- Seals and steadies five lines where they enter the hollow neck of a robot's forearm.
- Seat: a round groove in a casting, Ø62 and 8 mm wide, behind an entry lip of Ø58.
- Lines: two power cables of Ø11, two encoder cables of Ø7, one air tube of Ø10.
- The cables arrive with connectors fitted that are wider than the cables themselves.
- 1.5 mm past the groove begins a turning tube with a 42 mm bore; the lines must enter it without touching its edge.
- Beyond the tube the lines twist by ±210°, and that twist must not travel back past this point.
- Dust, splashes and traces of grease.
- Fitted and removed by hand.
- 300 a year.

The connectors can't be threaded through a tight hole, so the bush has to open. It is cut from 8 mm nitrile sheet, which resists grease and bends enough to go in over the lip.

Each line has its own hole, 0.5 mm under its diameter, so the rubber grips and seals on it. A 0.2 mm slit runs from every hole straight to the rim, and the line is laid in sideways. The disc is Ø64 for a Ø62 groove. That extra millimetre all round squeezes the slits shut once it is seated.

The power cables lie on one side; the air tube lies on the other, between the encoder cables. At least 3.7 mm of rubber stands between holes. The outermost cable stays within 18 mm of the centre, 3 mm clear of the tube's edge.

CAD program (CadQuery, mm):

```python
"""Neck bush."""

import math
import cadquery as cq

# line: diameter and place in the bundle
BUNDLE = {(5, 0): (11, 4.5, -7), (5, 1): (7, 5.5, 9), (6, 0): (11, -6.5, -7), (6, 1): (7, -10, 2.2), "air": (10, -1, 2.5)}
WRIST_LINES = [(5, 0), (5, 1), (6, 0), (6, 1), "air"]
BUSH_T = 8
BUSH_SPREAD = (1.3, 1.3)
SLIT = 0.2
NECK_BUSH_D = 62  # the bush's seat
RIM = (NECK_BUSH_D + 2) / 2


def place(u, v):
    """Where a point of the bundle comes to lie."""
    return BUSH_SPREAD[1] * v, -BUSH_SPREAD[0] * u


# A hole for each of these lines, 0.5 under its diameter, so that the rubber seals on it.
holes = [(BUNDLE[line][0] - 0.5, place(*BUNDLE[line][1:])) for line in WRIST_LINES]

# Each is slit to the rim, so that a line is laid in with its plugs on.
slits = [(x + math.copysign(RIM / 2, x), y) for _, (x, y) in holes]

bush = (
    cq.Workplane("XY")
    .circle(RIM)
    .extrude(BUSH_T)
    .pushPoints(slits)
    .rect(RIM, SLIT)
    .cutThruAll()
)
for d, spot in holes:
    bush = bush.pushPoints([spot]).circle(d / 2).cutThruAll()

result = bush
```
